- Keeps two small ball bearings in the hub of a belt-driven shaft, in a robot's wrist drive.
- Datum: the hub's end face, which is flush with the outer bearing.
- Hub: 34 mm across, with four M3 threads 6 mm deep on a 27 mm circle.
- Bearing: 19 mm outside, 8 mm bore. Its inner ring, about 11.5 mm across, turns at up to 5,400 rpm and must not be touched.
- Pulley: a 10.5 mm nose runs in to the bearing. Behind it, a 20 mm hub turns 4 mm from the datum.
- Load: light thrust along the shaft.
- Enclosed and dry. 300 are needed each year.

It is a washer with four holes, and the pulley decides its thickness. With 4 mm between hub and pulley, a 3 mm cap leaves 1 mm of air. M3 × 8 screws then have 5 mm of thread, and their heads stand just outside the pulley's hub.

The hole is 15 mm. It covers the bearing's outer ring by 2 mm all round, and stays well clear of the inner ring and the pulley's nose. The outside is 33 mm, a little under the hub, so nothing overhangs.

I laser it from 3 mm 5052 sheet, drill the four 3.4 mm holes in a jig so that they match the hub, and tumble off the burrs. Turning would be slower and gain nothing, since no diameter here locates anything.

The part in CadQuery (millimetres):

```python
"""J5 end cap."""

import cadquery as cq

CLEAR = {3: 3.4, 4: 4.5, 5: 5.5, 6: 6.6}
CAP_T = 3

lip_d = 15
cap_circle = 27

cap = (
    cq.Workplane("XY")
    .circle((cap_circle + CLEAR[3]) / 2 + 1.3)
    .circle(lip_d / 2)
    .extrude(CAP_T)
)

# cap screws
cap = (
    cap.faces(">Z")
    .workplane(origin=(0, 0, CAP_T))
    .polarArray(cap_circle / 2, 0, 360, 4)
    .hole(CLEAR[3])
)

result = cap
```
